The liner surrounds a hot block, carries the plate that heats it, and keeps the steel case cool. Datum: centre of the plate's top face, z up, mm.

- Block: 124 x 76 x 38, on the plate; 0.5 to 1.5 play a side.
- Plate: up to 150 °C, hangs from you by M3 screws, 10 long, into its threads at (±74.5, ±36).
- Seal: solid silicone, 3 thick, between your foot and the plate, squeezed by a fifth. It loads each screw with about 100 N; plate and block add 12 N in all.
- Posts: tops at z 30, at (±45, ±58), M3 threads.
- Cover: comes down from above, underside z 37.5, top z 39, opening 132 x 84. You guide it on, and carry a sponge ring 5 wide and 5 thick that it squeezes by a quarter.

Spills and ethanol get in. 4,000 a year.

Holding a plate at 150 °C while insulating it rules out metal and most plastics. PPS with 40% glass stands it, and injection moulding puts all the seats in one piece. The wall round the bay is 2.4 mm thick up to the flange.

The bay tapers from 126 x 78 mm near the top to 125.4 x 77.4 mm at the foot, so the block has 0.7 to 1 mm of play a side.

Four hollow pillars reach down to the plate. The screw heads sit low inside them, so 10 mm screws suffice. Spigots 2.4 mm long stand on the plate and set the seal's squeeze, however hard the screws are driven.

The flange rests on the posts, with a gusset on each side of every post. Its upper face at z 33.8 leaves the sponge 3.7 mm. The rim above it, 130 x 82 mm with a 0.5 mm chamfer, guides the cover and ends 0.5 mm below its top.

CAD program (CadQuery, mm):

```python
"""Well liner.  The flange stands on the posts and carries the gasket, the rim leads
the cover's opening on, and the hot plate hangs on four hollow pillars, whose spigots set the seal's squeeze."""

import math
import cadquery as cq

CASE_H = 90
SHEET = 1.5
FOOT_H = 8
FLOOR = FOOT_H + SHEET
TOP = FLOOR + CASE_H
CLEAR_M3 = 3.6
OPENING_R = 2
BLOCK_H = 38
BAY, BAY_R, BAY_DRAFT, LEAD_IN, DRAFT = (126, 78), 1.7, 0.5, 0.6, 1
RIM, RIM_LEAD_IN, LINER_SUNK, BLOCK_SUNK = (130, 82), 0.5, 0.5, 1
LINER_WALL, FLANGE, FLANGE_T, EAR_W = 2.4, (162, 94), 3.8, 14
PILLAR_D, PILLAR_BORE, PILLAR_FLOOR, SPIGOT_D = 11.6, 7.6, 4.5, 7
SEAL_SEAT = 2.4
PLATE_SCREWS = [(x, y) for x in (-74.5, 74.5) for y in (-36, 36)]
POSTS = [(x, y) for x in (-45, 45) for y in (-58, 58)]
LOWER_POST, UPPER_POST = 30, 50
SHIELD_T = 1
SHIELD_Z = FLOOR + LOWER_POST
BED = TOP - BLOCK_SUNK - BLOCK_H


def grown(size, by):
    return [side + 2 * by for side in size]


def rounded(size, radius):
    return cq.Sketch().rect(*size).vertices().fillet(radius).reset()


LINER_H = TOP - LINER_SUNK - BED
FLANGE_Z = SHIELD_Z + SHIELD_T + UPPER_POST - BED
LEDGE = FLANGE_Z + FLANGE_T
BAY_FOOT = grown(BAY, -(LINER_H - LEAD_IN - SEAL_SEAT) * math.tan(math.radians(BAY_DRAFT)))

# the wall and the pillars, widening towards the flange
foot = (
    rounded(grown(BAY_FOOT, LINER_WALL), BAY_R + LINER_WALL)
    .push(PLATE_SCREWS)
    .circle(PILLAR_D / 2)
    .reset()
    .push([(0, -PLATE_SCREWS[-1][1]), (0, PLATE_SCREWS[-1][1])])
    .rect(2 * PLATE_SCREWS[-1][0], 1.6)
    .reset()
    .clean()
)
outline = foot.faces().val().outerWire()
spread = (FLANGE_Z - SEAL_SEAT) * math.tan(math.radians(BAY_DRAFT))
widened = outline.offset2D(spread, "intersection")[0]
wall = cq.Solid.makeLoft(
    [outline.translate(cq.Vector(0, 0, SEAL_SEAT)), widened.translate(cq.Vector(0, 0, FLANGE_Z))]
)

flange_outline = (
    rounded(FLANGE, 3)
    .push([(-POSTS[-1][0], 0), (POSTS[-1][0], 0)])
    .rect(EAR_W + 6, 2 * POSTS[-1][1] + EAR_W - 2)
    .reset()
    .clean()
    .vertices(">Y or <Y")
    .fillet(4)
    .reset()
)
flange = (
    cq.Workplane(origin=(0, 0, FLANGE_Z))
    .placeSketch(flange_outline)
    .extrude(FLANGE_T, taper=DRAFT)
)

rim = (
    cq.Workplane(origin=(0, 0, LEDGE))
    .placeSketch(rounded(RIM, OPENING_R))
    .extrude(LINER_H - LEDGE, taper=DRAFT)
    .faces(">Z")
    .edges()
    .chamfer(RIM_LEAD_IN)
)

liner = cq.Workplane(obj=wall).union(flange).union(rim)

for x, y in POSTS:  # a gusset on each side of the posts
    for side in (-1, 1):
        root = math.copysign(BAY[1] / 2 + LINER_WALL - 1.2, y)
        gusset = (
            cq.Workplane(origin=(x + side * EAR_W / 2, root, FLANGE_Z - 16))
            .rect(1.6, 1)
            .workplane(offset=16)
            .center(0, (y - root) / 2)
            .rect(2.2, abs(y - root))
            .loft()
        )
        liner = liner.union(gusset)

bay = (
    cq.Workplane(origin=(0, 0, SEAL_SEAT))
    .placeSketch(rounded(BAY_FOOT, BAY_R))
    .extrude(LINER_H - LEAD_IN - SEAL_SEAT, taper=-BAY_DRAFT)
    .faces(">Z")
    .wires()
    .toPending()
    .extrude(LEAD_IN, taper=-40)
)
liner = liner.cut(bay)

spigots = cq.Workplane().pushPoints(PLATE_SCREWS).circle(SPIGOT_D / 2).extrude(SEAL_SEAT)
screw_holes = cq.Workplane().pushPoints(PLATE_SCREWS).circle(CLEAR_M3 / 2 + 0.1).extrude(LEDGE)
bore = cq.Solid.makeCone(PILLAR_BORE / 2, PILLAR_BORE / 2 + 0.3, LEDGE - PILLAR_FLOOR)
bores = (
    cq.Workplane(origin=(0, 0, PILLAR_FLOOR))
    .pushPoints(PLATE_SCREWS)
    .eachpoint(lambda loc: bore.moved(loc), True)
)
post_holes = cq.Workplane().pushPoints(POSTS).circle(CLEAR_M3 / 2).extrude(LINER_H)

result = liner.union(spigots).cut(screw_holes).cut(bores).cut(post_holes)
```
